Distances here run outward from the floor of a switch hub's socket, 6 mm deep and four-lobed, 24.4 mm over the lobes and 16.8 mm between the hollows, with an M4 thread 1.5 mm off the axis; the part turns this hub from a lever plugged in outside the cabinet. It passes a 24.8 mm hole at 6 to 8.5 mm and ends at 42 mm in a 27 mm wall bore, where no 2.5 mm wire may enter beside it. The lever brings 13.2 Nm on a flat tang, 18.2 × 4.76 mm, reaching in to 8.2 mm, a sprung catch 6 mm wide that stands out to 12 mm radius at 32 to 34.5 mm, and, a quarter turn away in line with one tang edge, a key 3.6 mm wide, out to 12.2 mm radius and in to 25.8 mm, which must allow one position only; 50,000 a year.

A lobed socket at one end and a flat tang at the other can share one section, so the sleeve is a fluted cup. It is drawn in several steps from 1.52 mm DC01, a steel soft enough for a cup 42 mm deep and 25.4 mm wide, then zinc plated.

The first 20 mm has four full flutes. Outside, they fit the hub; inside, two lobes take the tang's edges. Being round, they push on its corners along lines 13.1 mm apart, at about 13.2 / 0.0131 = 1,010 N each. At 24.2 mm over the lobes, this length passes the 24.8 mm hole. The flutes then run out into a 25.4 mm round tube. Bare, it leaves at most 1.6 mm beside it in the wall bore, and 2.1 mm over the key. With the lever out, though, a 2.5 mm wire finds its way from the mouth through the 5 mm keyway, or through the catch's window, into the cabinet. So a band of 0.3 mm galvanised steel strip is spot-welded round the plated tube, from the mouth to 23 mm from the floor, 1.5 mm past the end of the keyway. It covers both openings, lever in or out, and where it stands over the run-out of the flutes, it is less than 0.5 mm off the keyway's edges. The key, at 12.2 mm radius, and the catch, at 12 mm, stay clear of it, and its 26 mm leave at most 27 − 26 = 1 mm in the wall bore.

The 5 mm keyway stops 24.5 mm from the floor, so it does not cut the length that carries the torque. Turned wrongly, the lever's key stands on the rim and holds the tang out where it spins freely. An 8 × 4.5 mm window receives the catch. The 4.3 mm screw hole is 1.5 mm off centre, so the sleeve fits the hub one way only.

CAD program (CadQuery, mm):

```python
"""Drive sleeve. A cup, drawn on a fluted punch that sizes its inside. The window for the catch faces -Y, the keyway +X; a band covers both.

Z = 0 is the switch's middle pole, and outward is -Z: the floor of the hub's socket lies at Z = -56.95, the sleeve's mouth at Z = -99.
"""

from math import cos, radians, sin, sqrt
import cadquery as cq

FIT = 0.1
SEAT = 0.15
PAST = 4  # by which a cut runs out beyond the piece
END = 63.1
CAM_FACE = SEAT - END
SLEEVE_T, SLEEVE_D, LOBE_D, LOBE_R, FLUTE_R = 1.52, 25.4, 24.2, 4.6, 5
FLUTE_END, ROUND_FROM, MOUTH = 77, 88, 99  # outward from Z = 0
RUN_OUT = 4  # degrees to each side of its middle at which a flute ends
SOCKET_H, FOOT_BEVEL = 6, 1.4  # the sleeve's closed foot is screwed down on the floor of the hub's socket
SLEEVE_FOOT = -CAM_FACE - SOCKET_H
SCREW_HOLE = 4.3
SCREW_AT = (0, 1.5)
KEY_L = 16.5
KEYWAY_W = 5
SLOT_W, SLOT_L = 8, 4.5
SHOULDER = MOUTH + 2 * FIT
CATCH_AT = 7
BAND_T, BAND_L = 0.3, 19  # a strip spot-welded round the tube, so that no wire gets out through the keyway or the window
WELD = 0.05  # by which the band is drawn sunk into the tube, to join them


def polar(r, angle):
    return cq.Vector(r * cos(radians(angle)), r * sin(radians(angle)), 0)


def four_lobes(crown, flank, bottom):
    """A wire of eight arcs, from the crown of a lobe, the point where it turns into a flute."""
    points = [crown, flank, bottom, cq.Vector(flank.y, flank.x, 0)]
    for _ in range(12):
        points.append(cq.Vector(-points[-4].y, points[-4].x, 0))
    return cq.Wire.assembleEdges(
        [cq.Edge.makeThreePointArc(*(points[(k + n) % 16] for n in range(3))) for k in range(1, 16, 2)]
    )


def clover(inset):
    """The fluted section of the sleeve, inset from its outside. The edges of the tang slide in two of its lobes."""
    lobe = polar(LOBE_D / 2 - LOBE_R, 0)
    flute = polar(lobe.x / sqrt(2) + sqrt((LOBE_R + FLUTE_R)**2 - lobe.x**2 / 2), 45)
    flank = lobe + (flute - lobe).normalized() * (LOBE_R - inset)
    return four_lobes(polar(LOBE_D / 2 - inset, 0), flank, polar(flute.Length - FLUTE_R - inset, 45))


def sleeve_form(inset):
    """The solid within the outside of the sleeve (inset 0) or within its inside; the flutes run out to points."""
    tube = four_lobes(*(polar(SLEEVE_D / 2 - inset, angle) for angle in (0, 45 - RUN_OUT, 45)))
    foot, bevel = SLEEVE_FOOT + inset, FOOT_BEVEL - (2 - sqrt(2)) * inset
    sections = [
        (foot, clover(inset + bevel)),
        (foot + bevel, clover(inset)),
        (FLUTE_END + inset / 4, clover(inset)),
        (ROUND_FROM + inset / 4, tube),
        (MOUTH, tube),
    ]
    wires = [section.moved(cq.Location(cq.Vector(0, 0, -z))) for z, section in sections]
    return cq.Workplane(obj=cq.Solid.makeLoft(wires, True))


catch_slot = (
    cq.Workplane("ZX")
    .center(CATCH_AT + SLOT_L / 2 - SHOULDER, 0)
    .rect(SLOT_L, SLOT_W)
    .extrude(-SLEEVE_D)
    .edges("|Y")
    .fillet(1)
)

keyway = (
    cq.Workplane("YZ")
    .moveTo(-KEYWAY_W / 2, -MOUTH - PAST)
    .rect(KEYWAY_W, KEY_L + 1.2 - SHOULDER + MOUTH + PAST, centered=False)
    .extrude(SLEEVE_D)
    .edges("|X and >Z")
    .fillet(2.4)
)

screw_hole = (
    cq.Workplane("XY", origin=(*SCREW_AT, -SLEEVE_FOOT))
    .circle(SCREW_HOLE / 2)
    .extrude(PAST, both=True)
)

band = (
    cq.Workplane("XY", origin=(0, 0, -MOUTH))
    .circle(SLEEVE_D / 2 + BAND_T)
    .circle(SLEEVE_D / 2 - WELD)
    .extrude(BAND_L)
)

result = (
    sleeve_form(0)
    .cut(sleeve_form(SLEEVE_T))
    .cut(catch_slot)
    .cut(keyway)
    .cut(screw_hole)
    .union(band)
)
```
